Design the control knob of a digital bench mixer. Users turn it to set speed and time, and push it to change mode. It sits on a rotary encoder whose shaft comes up through a glossy lens. Heights count from the lens's face, on the shaft's axis.

- Shaft: 6 mm, flatted to 4.5 mm from 2.0 mm up to its tip at 8.5 mm.
- Turning takes 12 N mm a click; pushing takes 4.5 N over 0.5 mm of travel.
- A collar on the lens, 11 mm across and 1.1 mm high, guards the shaft's hole. Drips from the knob must land outside it, and the knob may not touch it or the lens when pushed.
- The display begins 14 mm from the axis and must stay uncovered.
- We make 3,000 a year, and assemblers fit the knob by hand from above, with no play on the shaft.
- It is handled with wet gloves and wiped with water or 70% ethanol.

ABS, injection moulded in a straight-pull tool, suits a small hollow part at 3,000 a year.

**Grip on the shaft.** The flatted bore has 0.04 mm of clearance, and five small ribs reach 0.1 mm into the shaft's outline, three on the round and two on the flat. They crush as the knob is pressed on, which takes up the play without a screw. The shaft's tip meets the 1.8 mm top, so a push goes straight into the shaft and not through the ribs. Ethanol can attack strained ABS, so the grip needs a test after repeated wiping.

**Fingers.** The grip is 15.6 mm across, so a click takes 12 / 7.8 = 1.5 N at the rim. Six shallow flutes help wet gloves.

**Spills.** The skirt flares to 23 mm, well outside the 11 mm collar, yet stops 2.5 mm short of the display. It hangs 1.3 mm over the lens, or 0.8 mm when pushed. The hub ends higher, and still clears the collar by 0.7 mm.

The model, in FreeCAD:

```python
"""Knob. Heights here count from the skirt's lower edge, which lies 1.3 mm above the lens's face until the knob is pushed."""

import math

import FreeCAD as App
import Part
from FreeCAD import Vector

DRAFT = 1
KNOB_H = 9
KNOB_R = 7.8
KNOB_SKIRT_R = 11.5
KNOB_WALL = 1.8

Z = Vector(0, 0, 1)


def turned(*profile):
    """A solid round z from (radius, height) corners."""
    points = [Vector(r, 0, z) for r, z in profile]
    return Part.Face(Part.makePolygon(points + points[:1])).revolve(Vector(), Z, 360)


def taper(r, z0, z1, draft=DRAFT):
    """A boss or core pin of radius r at its free end z1, growing toward z0."""
    return turned((0, z0), (r + abs(z1 - z0) * math.tan(math.radians(draft)), z0), (r, z1), (0, z1))


def flatted(d, flat, height):
    shaft = Part.makeCylinder(d / 2, height)
    return shaft.cut(Part.makeBox(d, 2 * d, height + 2, Vector(-flat - d, -d, -1)))


corners = [(KNOB_R + 0.2, 4.5), (KNOB_R, KNOB_H), (0, KNOB_H), (0, KNOB_H - KNOB_WALL), (KNOB_R - KNOB_WALL, KNOB_H - KNOB_WALL),
           (KNOB_R - 1.3, 3), (KNOB_SKIRT_R - 2.5, 0), (KNOB_SKIRT_R, 0), (KNOB_SKIRT_R, 0.9)]
points = [Vector(x, 0, z) for x, z in corners]

# hollow flare from the skirt up to the grip, radius 4.2
start, end = points[-1], points[0]
chord = end - start
sagitta = 4.2 - math.sqrt(4.2**2 - (chord.Length / 2) ** 2)
middle = (start + end) * 0.5 + Vector(-chord.z, 0, chord.x) * (sagitta / chord.Length)
flare = Part.Arc(start, middle, end).toShape()

section = Part.Face(Part.Wire(Part.makePolygon(points).Edges + [flare]))
knob = section.revolve(Vector(), Z, 360)
knob = knob.makeFillet(0.8, [e for e in knob.Edges if e.CenterOfMass.z > KNOB_H - 0.01])
knob = knob.fuse(taper(4.2, KNOB_H - 1, 1)).removeSplitter()

# for a 6 mm shaft flatted to 4.5, which crushes five ribs by 0.1
depth = KNOB_H - KNOB_WALL
rib_centres = [Vector(3.4 * math.cos(math.radians(a)), 3.4 * math.sin(math.radians(a)), -1) for a in (-70, 0, 70)]
rib_centres += [Vector(-1.9, 1.5, -1), Vector(-1.9, -1.5, -1)]
ribs = [Part.makeCylinder(0.5, depth + 2, p) for p in rib_centres]
knob = knob.cut(flatted(6.08, 1.54, depth).cut(ribs))

# finger flutes
flute = turned((0, 3.5), (1.6, 3.5), (2.3, 5), (2.4, KNOB_H), (0, KNOB_H)).translated(Vector(KNOB_R + 2, 0, 0))
knob = knob.cut([flute.rotated(Vector(), Z, 60 * i) for i in range(6)])

# index pip
knob = knob.fuse(Part.makeSphere(0.7, Vector(KNOB_R + 1.5, 0, 1.7)))

result = knob.removeSplitter()
Part.show(result)
```
